At the front of an aircraft's nose, this crosspiece carries the forward end of a camera mount on two rubber dampers, and the whole mount must draw out aft without reaching its front. Take the mount's front plate as datum: the dampers, 15 mm in diameter and 10 mm long with bare ends, point forward from it, 33 mm to each side of the roll axis. The plate's middle, 36 mm across, has screw heads 1.65 mm high on the same side. Behind the mount, a bar that is screwed in bears on two more such dampers and keeps it from sliding aft. The nose shell is about 110 mm wide inside here and tapers forward. The moving mass is 2.3 kg; at 8 g it pushes each damper forward with 90 N, and shocks also throw it sideways. 120 a year.

Since nobody can reach the front, the dampers simply plug in. Each cup has a seat of 14.8 mm, 3 mm deep, which grips the 15 mm rubber. From there it flares to 19 mm at its mouth, so the rubber is free to work in normal vibration and is snubbed after 2 mm at the mouth under shock.

The cup is 8 mm deep over a 2 mm floor, which makes the frame 10 mm thick and leaves 2 mm to the plate. The screw heads would then have only 0.35 mm, so the middle is recessed over 38 mm, down to a 5 mm web. That gives them 5.35 mm.

It is printed in ASA with the cups facing up, so they need no support. The ends follow the tapering shell and are glued to it; the bar is 30 mm high.

The part in CadQuery (millimetres):

```python
"""Motor frame. The front buffers (dampers) plug into it.

x runs aft from the aircraft's nose, z up. The front face of the mount's front plate lies at x = 47.5, the roll axis at y = 0, z = 84.
"""

import math
import cadquery as cq

FUSELAGE = [  # x, half width, keel, deck, widest line, fullness, hump's half width, hump's crown
    (0, 3, 83, 89, 86, 2.2, 1, 87),
    (0.2, 16, 74, 99, 86, 2.2, 6, 92),
    (8, 35, 60, 114, 86, 2.3, 14, 100),
    (34, 55, 45, 127, 85, 2.5, 24, 106),
    (85, 72, 29, 139, 84, 2.9, 34, 112),
    (150, 82, 19, 147, 83, 3.3, 44, 118),
    (212, 86, 15, 152, 82, 3.6, 54, 126),
    (256, 87, 14, 155, 82, 3.7, 66, 136),
    (284, 87, 13, 156, 82, 3.7, 72, 168),
    (306, 87, 13, 156, 82, 3.7, 77, 214),
    (364, 86, 13, 156, 81, 3.6, 78, 238),
    (428, 81, 14, 155, 78, 3.4, 74, 242),
    (482, 68, 18, 150, 72, 3.1, 61, 228),
    (522, 53, 22, 135, 64, 2.8, 46, 207),
    (548, 42, 24, 108, 58, 2.6, 34, 188),
    (558, 37, 25, 92, 54, 2.5, 27, 130),
    (573, 30, 26, 80, 51, 2.3, 16, 70),
    (606, 20, 29, 68, 48, 2.1, 8, 55),
    (646, 15, 32, 63, 48, 2.0, 4, 50),
]
HUMP_FULLNESS, HUMP_BLEND = 2.9, 14
DRAFT = 2  # keel and deck lean so from the centre seam
WALL = 1.15
ROOM = WALL + 0.18  # so far inside the outer face lies what is bonded to a shell
ROLL_Z = 84
CAMERA_X = 143
CRADLE = 139
CRADLE_T = 3
GIMBAL_MOTOR = (40, 20)
BUFFER = (15, 10)
BUFFER_Y = 33
CUP, CUP_FLOOR = (14.8, 3, 19, 8), 2  # a buffer's seat and its depth, the flare that snubs it and the whole depth


def fuselage_row(t):
    """The row at t, counted along the control rows of a cubic B-spline."""
    ends = [tuple(2 * a - b for a, b in zip(FUSELAGE[i], FUSELAGE[j])) for i, j in ((0, 1), (-1, -2))]
    rows, k = [ends[0], *FUSELAGE, ends[1]], min(int(t), len(FUSELAGE) - 2)
    u = t - k
    shares = ((1 - u) ** 3, 3 * u**3 - 6 * u * u + 4, -3 * u**3 + 3 * u * u + 3 * u + 1, u**3)
    return [sum(s * v for s, v in zip(shares, column)) / 6 for column in zip(*rows[k : k + 4])]


def fuselage_section(t, count=22):
    """Points from the keel round the starboard side to the crown: the pod's oval, blended into the hump's."""
    x, half, keel, deck, mid, n, hump, crown = fuselage_row(t)
    fine, blend = [], HUMP_BLEND * min(max((crown - deck + 25) / 40, 0.01), 1)
    for k in range(361):
        across, up = abs(math.sin(math.radians(k / 2))), -math.cos(math.radians(k / 2))
        r = ((across / half) ** n + abs(up / (deck - mid if up > 0 else mid - keel)) ** n) ** (-1 / n)
        if up > 0:
            other = ((across / hump) ** HUMP_FULLNESS + (up / (crown - mid)) ** HUMP_FULLNESS) ** (-1 / HUMP_FULLNESS)
            r = max(r, other) + max(1 - abs(r - other) / blend, 0) ** 3 * blend / 4 * up
        fine.append(cq.Vector(x, r * across, mid + (r - r * across * math.tan(math.radians(DRAFT))) * up))
    run = [0]
    for a, b in zip(fine, fine[1:]):
        run.append(run[-1] + (b - a).Length)
    points = [fine[0]]
    for k in range(1, count):
        s = run[-1] * k / count
        i = sum(d <= s for d in run) - 1
        points.append(fine[i] + (fine[i + 1] - fine[i]) * ((s - run[i]) / (run[i + 1] - run[i])))
    return [*points, fine[-1]]


def fuselage(part, inset=0):
    """The body of the "nose" or the "pod", a little past their seam, or the "waist" across it; with inset, the room inside, or if negative the room that it takes."""
    first, last, count = {"nose": (0, 7.8, 22), "waist": (5, 10, 16), "pod": (6.9, 18, 38)}[part]
    grid, wires = [fuselage_section(first + (last - first) * k / count) for k in range(count + 1)], []
    for i, half in enumerate(grid):
        ahead, behind = grid[max(i - 1, 0)], grid[min(i + 1, count)]
        ring = [cq.Vector(half[1].x, -half[1].y, half[1].z), *half, cq.Vector(half[-2].x, -half[-2].y, half[-2].z)]
        points = [p - (ring[j + 2] - ring[j]).cross(behind[j] - ahead[j]).normalized() * inset for j, p in enumerate(half)]
        if i in (0, count):
            points = [cq.Vector(sum(q.x for q in points) / len(points), p.y, p.z) for p in points]
        step, lean = (points[1] - points[0]).Length, math.tan(math.radians(DRAFT))
        tangents = [cq.Vector(0, step, step * lean), cq.Vector(0, -step, step * lean)]
        side = cq.Edge.makeSpline(points, tangents=tangents, parameters=list(range(len(points))), scale=False)
        wires.append(cq.Wire.assembleEdges([side, side.mirror("XZ")]))
    return cq.Solid.makeLoft(wires)


CRADLE_FRONT = CAMERA_X - CRADLE / 2
MOTOR_PLATE_X = CRADLE_FRONT - 2 * CRADLE_T - GIMBAL_MOTOR[1]
FRONT_CUP_X = MOTOR_PLATE_X - BUFFER[1]


def cups(x):
    """Seats for a pair of buffers, from their floor at x."""
    seat, deep, mouth, whole = CUP
    cup = (
        cq.Workplane("XY", origin=(x, 0, ROLL_Z))
        .polyline([(0, 0), (0, seat / 2), (deep, seat / 2), (whole, mouth / 2), (whole, 0)])
        .close()
        .revolve(360, (0, 0), (1, 0))
    )
    return [cup.translate((0, side * BUFFER_Y, 0)) for side in (1, -1)]


frame = (
    cq.Workplane("YZ", origin=(FRONT_CUP_X - CUP_FLOOR, 0, ROLL_Z))
    .rect(140, 30)
    .extrude(CUP_FLOOR + CUP[3])
    .intersect(cq.Workplane(obj=fuselage("nose", ROOM)))
)
for cup in cups(FRONT_CUP_X):
    frame = frame.cut(cup)
frame = frame.cut(
    cq.Workplane("YZ", origin=(FRONT_CUP_X + 3, 0, ROLL_Z))
    .rect(38, 40)
    .extrude(MOTOR_PLATE_X - FRONT_CUP_X - 3)
)

result = frame
```
